An analyser draws up to 1 mL of cell sample from an open tube. This part reaches from a fixed port down into the tube, which the user raises round it.

- Upper end: a 1/4-28 flat-bottom port, with a nut and ferrule for 1.59 mm tube. All heights are measured down from the port's floor.
- Raised, the inside floor of a 12 x 75 mm tube is at 119.6 mm, and that of a 17 x 100 mm tube at 118.85 mm. The part mustn't touch either, but should leave little sample behind.
- Lowered, the mouth of a 17 x 100 mm tube is at 124.9 mm and must pass freely below.
- Flow is 20 to 800 µL/min. Sample left inside is lost or carried over, so keep its volume small.
- Tubes may knock it sideways.
- It meets cell samples and diluted bleach, and is rinsed after each tube.
- 400 a year, plus spares.

The length has to suit both tubes. At 118.5 mm the tip stops 1.1 mm above the floor of a 12 mm tube and 0.35 mm above that of a 17 mm one. Even the smaller gap gives the liquid π x 0.5 x 0.35 = 0.55 mm² to enter by, more than the bore's 0.2 mm², so the floor doesn't choke it. Lowered, the taller tube passes 6 mm below the tip.

The outside is 1.59 mm, which the ferrule grips. The bore is 0.5 mm and holds 0.196 x 118.5 = 23 µL; a 1 mm bore would hold four times that. At 800 µL/min the small bore still costs only about 0.01 bar.

It also leaves a wall of 0.55 mm, which helps against knocks. Plastic tube of this size would bend away from the tube's mouth. Stainless 316 stands diluted bleach when it is rinsed off after use. Drawn capillary tube comes in this size, so the probe is cut to length and passivated.

The part in FreeCAD (millimetres):

```python
"""Probe. The origin is at its tip, and z runs up to the port's floor at 118.5; HOOD_Z, REST_Z and PROBE_TIP are heights above the bench."""

import FreeCAD as App
import Part
from FreeCAD import Vector

HOOD_Z = (226, 270)
POST_TOP = HOOD_Z[1]
LIFT_UP = 25
REST_Z = (120, 129)
DIMPLE = 5
BEAM_T = 10
PROBE_D, PROBE_BORE, PROBE_TIP = 1.59, 0.5, REST_Z[1] - DIMPLE + LIFT_UP + 2  # 1.1 over the floor of the raised 12 mm tube, 0.35 over that of the 17 mm one
PORT_DEPTH = 6.5
UNION_L = 20
UNION_FLANGE = 3
PROBE_L = POST_TOP + BEAM_T + UNION_FLANGE - UNION_L + PORT_DEPTH - PROBE_TIP

d = PROBE_D
bore = PROBE_BORE
length = PROBE_L

tube = Part.makeCylinder(d / 2, length)
tube = tube.cut(Part.makeCylinder(bore / 2, length + 2, Vector(0, 0, -1)))

result = tube
Part.show(result)
```
